Moist air from a grinder's wet room is drawn through a window into a small box behind the wall. Water settles in that box and has to run back out through the same window. Please design the box's bottom.

Datum: the wall's rear face, the window's centreline and its lower edge. The wall is 2 mm thick. The window is 136 mm wide with 10 mm corner radii. Behind the wall the box is 188 mm deep and 160 mm wide inside.

In the wet room a drained rim lies 60 mm below the window's edge. It is bounded by an upstand whose inner face is 9 mm in front of the datum, and drips must land beyond that. A liner's foot begins 28 mm in front of the datum.

The water is deionised and carries silicon dust. The load is a film of water. One per machine, 24 machines a year.

Water must find its own way out, so the bottom is a sloping plate with a tongue through the window. Plate and tongue are one flat piece of 2 mm stainless 304, laser-cut without a bend, and welded into the box.

Laid at 5°, it rises 188.5 × sin 5° = 16 mm toward the back. The main part is 160 mm wide, to meet both ends of the box. Its 188.5 mm length is the 188 mm depth measured along the slope, less 0.2 mm for fitting.

The tongue is 14 mm long. It ends about 14 mm in front of the wall's rear face, so drips fall 5 mm past the upstand and still 14 mm short of the liner's foot.

The tongue is 112 mm wide. Between its corner radii the window's lower edge is straight for 136 − 20 = 116 mm, so the tongue passes low in the window without touching them. Its own two corners are rounded to 3 mm.

The plate alone does not bring all its water to the tongue. On each side of the tongue its front edge lies open to the window for about 10 mm. Without a stop, water from the outer 24 mm of the floor on each side, 30% of its width in all, drips there at the wall, 9 mm short of the upstand's inner face. So two strips of the same sheet, 28 × 10 mm, are welded tight on edge along the front of the main part, each from the box's end to 4 mm past the tongue's side. They turn this water on to the tongue. Their outer ends are welded to the box's ends together with the floor, so that no water creeps round behind them. They stand plumb once the floor lies at 5°: square to the plate, their tops would lean 10 × sin 5° = 0.9 mm into the wall beside the window.

The part in CadQuery (millimetres):

```python
"""Mist box floor. Falls toward the window, through which its lip drips on to the basin's rim

Drawn flat, with x toward the back. The origin is on the top face, at the wall's rear face and the window's centreline.
As fitted, the plate rises by 5 degrees toward the back from there, and the origin lies 4 above the window's lower edge."""

import math
import cadquery as cq

SHEET = 2
STACK = (712, 585)
LEG_X = (602, 785)
MIST_BOX = 80
MIST_FALL, MIST_LIP = 5, 14
STRIP_L, STRIP_H = 28, 10

long = round((STACK[0] + MIST_BOX - SHEET - LEG_X[0]) / math.cos(math.radians(MIST_FALL)) - 0.2, 1)
half = [(-MIST_LIP, MIST_BOX - 24), (0, MIST_BOX - 24), (0, MIST_BOX), (long, MIST_BOX)]

# Welded on edge beside the lip, to turn the water on to it; it leans back on the plate, and so stands plumb as fitted
lean = STRIP_H * math.tan(math.radians(MIST_FALL))
strip = (
    cq.Workplane("XZ", origin=(0, MIST_BOX, 0))
    .polyline([(0, 0), (SHEET, 0), (SHEET + lean, STRIP_H), (lean, STRIP_H)])
    .close()
    .extrude(STRIP_L)
)

result = (
    cq.Workplane("XY")
    .workplane(offset=-SHEET)
    .polyline(half + [(x, -y) for x, y in reversed(half)])
    .close()
    .extrude(SHEET)
    .edges("|Z and <X")
    .fillet(3)
    .union(strip)
    .union(strip.mirror("XZ"))
)
```
